- Purpose: closes the service windows of two links on a robot arm, the upper arm and the wrist. The windows have the same outline but lie on opposite sides of the arm, and one piece should serve both.
- Window face, from the joint axis: round, radius 117 mm, with a tail that ends at 224 mm, 164 mm wide there, corners of radius 34 mm. The machined face is 14 mm wide.
- Behind it: a cable connector and a bending harness, up to 15 mm above the face.
- Seal against oil mist and fine dust. Fitters take it off to reach the plugs.
- Knocks from parts and tools must not dent it into the cables.
- Weight counts: at the wrist every kilogram loads the shoulder some 1.5 m away.
- 300 a year, two per robot.

One piece for a left and a right window means a shape that is the same on both sides of its long axis, screw holes included. One pattern then makes all 300.

Sand-cast A356 suits that number and keeps the lid light. The wall is 5 mm at the rim and at the top, and about 4.3 mm at its thinnest, on the sloping shoulder at the tail's end. For that the inner surface sinks under the outer one in step with the height. If it sank mostly near the top, the shoulder would keep only about 3.3 mm, which is thin for sand in a lid of this size. The extra metal weighs under 0.1 kg. The lid is a dome, 42 mm high, and not a flat plate: a curved shell stands a knock much better at the same weight, and even in the middle the cables stay well clear of it.

The edge decides whether it seals. The rim is milled flat on the window's face and takes liquid gasket. Ten M5 screws follow the outline, five on each side.

Each screw head bears on a 7 mm seat in a 14.3 mm pocket that opens to the outside. Inside, a conical boss of at least 23 mm diameter backs it, so the clamping force goes straight down into the rim and doesn't bend the thin wall. The outside is painted.

CAD program (FreeCAD, mm):

```python
"""Side cover."""

import math
import FreeCAD as App
import Part
from FreeCAD import Vector

STOCK = 3  # on the machined faces of castings
M5_CLEAR = 5.5


def polar(r, angles):
    return [(r * math.cos(math.radians(a)), r * math.sin(math.radians(a))) for a in angles]


def both_sides(spots):
    return [(u, side * v) for u, v in spots for side in (1, -1)]


SIDE_COVER = [(0, 117, 224, 82, 34), (11, 115, 220, 80, 33), (22, 108, 206, 73, 29), (32, 92, 186, 59, 23), (39, 68, 168, 43, 17), (42, 38, 152, 23, 11)]
COVER_WALL = 5
COVER_SEAT = 7
COVER_SINK = 14.3
COVER_BOSS = 11.5
SIDE_COVER_SCREWS = both_sides(polar(111, (152, 103, 62)) + [(124, 79), (209, 68)])


def even(rows, count):
    """Rows at even steps, on curves that pass through the given ones and never overshoot them."""
    steps = [math.hypot(b[0] - a[0], max(abs(v - u) for u, v in zip(a[1:5], b[1:5]))) for a, b in zip(rows, rows[1:])]
    rates = [[(v - u) / h for u, v in zip(a, b)] for a, b, h in zip(rows, rows[1:], steps)]
    slopes = [rates[0], *([2 * p * q / (p + q) if p * q > 0 else 0 for p, q in zip(a, b)] for a, b in zip(rates, rates[1:])), rates[-1]]
    out = []
    for i in range(count):
        s, k = i * sum(steps) / (count - 1), 0
        while k < len(steps) - 1 and s > steps[k]:
            s, k = s - steps[k], k + 1
        t, h = s / steps[k], steps[k]
        out.append([(1 + 2 * t) * (1 - t) ** 2 * a + t * (1 - t) ** 2 * h * p + t * t * (3 - 2 * t) * b + t * t * (t - 1) * h * q
                    for a, b, p, q in zip(rows[k], rows[k + 1], slopes[k], slopes[k + 1])])
    return out


def spline(a, b, start, end):
    curve = Part.BSplineCurve()
    curve.interpolate(Points=[a, b], InitialTangent=start, FinalTangent=end)
    return curve.toShape()


def keyhole(r, end, half, corner, z=0):
    """An outline that is round about the joint and has a tail along +x."""
    angle = 1.6 * math.atan2(r - half, end - corner)
    sin, cos = math.sin(angle), math.cos(angle)
    bend = corner * math.sqrt(0.5)
    shoulder, neck = [Vector(r * sin, side * r * cos, z) for side in (1, -1)], [Vector(end - corner, side * half, z) for side in (1, -1)]
    back = [Vector(end, side * (half - corner), z) for side in (1, -1)]
    middle = [Vector(end - corner + bend, side * (half - corner + bend), z) for side in (1, -1)]
    return Part.Wire([
        spline(shoulder[0], neck[0], Vector(cos, -sin, 0), Vector(1, 0, 0)),
        Part.Arc(neck[0], middle[0], back[0]).toShape(),
        Part.LineSegment(back[0], back[1]).toShape(),
        Part.Arc(back[1], middle[1], neck[1]).toShape(),
        spline(neck[1], shoulder[1], Vector(-1, 0, 0), Vector(-cos, -sin, 0)),
        Part.Arc(shoulder[1], Vector(-r, 0, z), shoulder[0]).toShape(),
    ])


def dome(rows, wall=0, below=STOCK):
    """A cover's outside or, with a wall, the room under it."""
    rows = [(-below, *rows[0][1:])] + rows[1:]
    sections = []
    for z, *sizes in even(rows, 28):
        up = max(z, 0) / rows[-1][0]
        # the room sinks in step with the height, which leaves over 4 of wall on the tail's sloping shoulder
        sections.append(keyhole(*(size - wall * math.sqrt(max(0, 1 - up ** 3)) for size in sizes), z=z - wall * up))
    return Part.makeLoft(sections, True, False, False, 8)


def outward_angles(rim, spots):
    """The angle toward which each counterbore is open."""
    angles = []
    for x, y in spots:
        spot = Vector(x, y, 0)
        way = Part.Vertex(spot).distToShape(rim)[1][0][1] - spot
        angles.append(round(math.degrees(math.atan2(way.y, way.x))))
    return angles


def counterbore(d, length, rise):
    """A counterbore that stands on the XY plane and is open toward +x."""
    r = d / 2
    a, b, c, e = Vector(0, r, 0), Vector(0, -r, 0), Vector(length, -r, 0), Vector(length, r, 0)
    outline = Part.Wire([
        Part.Arc(a, Vector(-r, 0, 0), b).toShape(),
        Part.LineSegment(b, c).toShape(),
        Part.LineSegment(c, e).toShape(),
        Part.LineSegment(e, a).toShape(),
    ])
    return Part.Face(outline).extrude(Vector(0, 0, rise))


skin = dome(SIDE_COVER)
room = dome(SIDE_COVER, COVER_WALL, 2 * STOCK)
notches = outward_angles(keyhole(*SIDE_COVER[0][1:]), SIDE_COVER_SCREWS)

bosses, holes = [], []
for (x, y), notch in zip(SIDE_COVER_SCREWS, notches):
    turn = App.Rotation(Vector(0, 0, 1), notch)
    boss = Part.makeCone(COVER_BOSS, COVER_BOSS + 2, 60)
    boss.Placement = App.Placement(Vector(x, y, -3 * STOCK), turn)
    bosses.append(boss)
    sink = counterbore(COVER_SINK, COVER_SINK, 30)
    sink.Placement = App.Placement(Vector(x, y, COVER_SEAT), turn)
    holes += [sink, Part.makeCylinder(M5_CLEAR / 2, COVER_SEAT + 2, Vector(x, y, -1))]

for boss in bosses:
    room = room.cut(boss)

cover = skin.cut(room)
cover = cover.cut(Part.makeBox(440, 300, 20, Vector(-160, -150, -20)))
for hole in holes:
    cover = cover.cut(hole)

result = cover
Part.show(result)
```
